- In a sewing head, this shaft takes the drive from a toothed belt to a mitre gear under the needle.
- Datum: middle of the belt; x toward the gear.
- Pulley: 20 mm wide over its flanges, centred on 0, pitch radius 15.9 mm. Its clamp hub, bore 12.02 mm, runs from 10 to 22 mm.
- Two ball bearings of 12 mm bore, at 36 to 44 and 369 to 377 mm.
- Mitre gear: bore 12.02 mm, from 377 to 390.7 mm, with an M4 set screw at 381.5 mm. Nothing may stand out beyond the gear.
- The pulley must clamp at any angle, since the stitch is timed there.
- 5.7 N m peak at up to 800 rpm.
- The bearings are fitted first; the shaft slides through both.
- 30 a year.

Everything on this line has a 12 mm bore, so a plain shaft does the job. I use hardened shafting, ground to 11.96 mm so that it slips through both bearings; retaining compound then fixes the rings. A 0.4 mm lead-in at each end helps it in. A pressed shaft would have to be forced through two bearings 325 mm apart.

It runs from -10 to 390 mm: flush with the pulley's outer face, and just inside the gear's front.

The belt overhangs the nearest bearing by 40 mm. At peak torque it pulls 5.7/0.0159 = 358 N, so bending is 358 × 40 × 32/(π × 12³) = 84 MPa, before belt preload. Hardened shafting has ample reserve.

At the gear a flat, 13 mm long and 5 mm from the axis, gives the set screw a square seat and keeps its burr out of the bore. The pulley end stays round, because a flat would spoil free timing.

The part in build123d (millimetres):

```python
"""Lower shaft, along z toward the gear; z = 0 is its pulley end, at x = -10 in the brief. BELT_X and LOOPER_X count from the head's origin, at x = 158 in the brief."""

import math
from types import SimpleNamespace as Sizes
from build123d import *

SHAFT_D, FLAT = 12, 1  # all small shafts of wrist and head; depth of a flat under a set screw
SMALL_MITRE = Sizes(module=1.5, teeth=20, face=7, back=25, screw=20.5)
BELT_X = -158
SLIP_D, SLIP_LEAD = SHAFT_D - 0.04, 0.4  # the head's shafts slide into their bearings, with retaining compound; hubs and spacers locate them
LOOPER_X = 244
X, Y, Z = Vector(1, 0, 0), Vector(0, 1, 0), Vector(0, 0, 1)
HERE = Location()


def at(origin, z=Z, x=None):
    """A place with its z along z, and its x along x."""
    return Plane(origin, x_dir=x or (Y if abs(Vector(z).X) > 0.9 else X), z_dir=z).location


SIDE = at((0, 0, 0), -Y)  # sketches in x and z; their z points to the near side


def shape(*corners):
    """A sketch through corners (x, y) or (x, y, radius)."""
    runs = []
    for k, corner in enumerate(corners):
        here = Vector(corner[:2])
        a, b = ((Vector(corners[(k + step) % len(corners)][:2]) - here).normalized() for step in (-1, 1))
        half, r = math.radians(a.get_angle(b)) / 2, corner[2] if len(corner) > 2 else 0
        runs.append([here + a * (r / math.tan(half)), here + (a + b).normalized() * (r / math.sin(half) - r), here + b * (r / math.tan(half))] if r else [here])
    edges = []
    for run, after in zip(runs, runs[1:] + runs[:1]):
        edges += [Edge.make_three_point_arc(*run)] if run[1:] else []
        if (after[0] - run[-1]).length > 1e-6:
            edges.append(Edge.make_line(run[-1], after[0]))
    return upward(edges)


def upward(edges):
    face = Face(Wire(edges))
    return face if face.normal_at().Z > 0 else -face


def box(x0, x1, y0, y1, r=0):
    return shape((x0, y0, r), (x1, y0, r), (x1, y1, r), (x0, y1, r))


def slab(sketch, z0, z1):
    return Solid.extrude(sketch.moved(Pos(0, 0, z0)), (0, 0, z1 - z0))


def spun(*profile):
    """Corners (radius, z) or (radius, z, blend), revolved about z."""
    return Solid.revolve(shape(*profile).moved(SIDE), 360, Axis.Z)


def cut(place, *tools):
    add([tool.moved(place) for tool in tools], mode=Mode.SUBTRACT)


LOWER_SHAFT_X = (BELT_X - 10, LOOPER_X - 12)
LOWER_MITRE_TURN = 180 / SMALL_MITRE.teeth + 72  # of its set screw, from the top toward the far side
LOWER_FLATS = [(90 - LOWER_MITRE_TURN, LOOPER_X - SMALL_MITRE.back, LOWER_SHAFT_X[1])]


def screw_flat(angle, z0, z1):
    return slab(box(SHAFT_D / 2 - FLAT, SHAFT_D, -SHAFT_D, SHAFT_D), z0, z1).moved(Rot(0, 0, angle))


def shaft_profile(d, long):
    r = d / 2
    return [(r - SLIP_LEAD, 0), (r, SLIP_LEAD), (r, long - SLIP_LEAD), (r - SLIP_LEAD, long)]


ends = LOWER_SHAFT_X
screw_flats = LOWER_FLATS
d = SLIP_D

start, long = ends[0], ends[1] - ends[0]
with BuildPart() as shaft:
    add(spun((0, 0), *shaft_profile(d, long), (0, long)))
    for angle, z0, z1 in screw_flats:
        cut(HERE, screw_flat(angle, z0 - start, z1 - start))

result = shaft.part
```
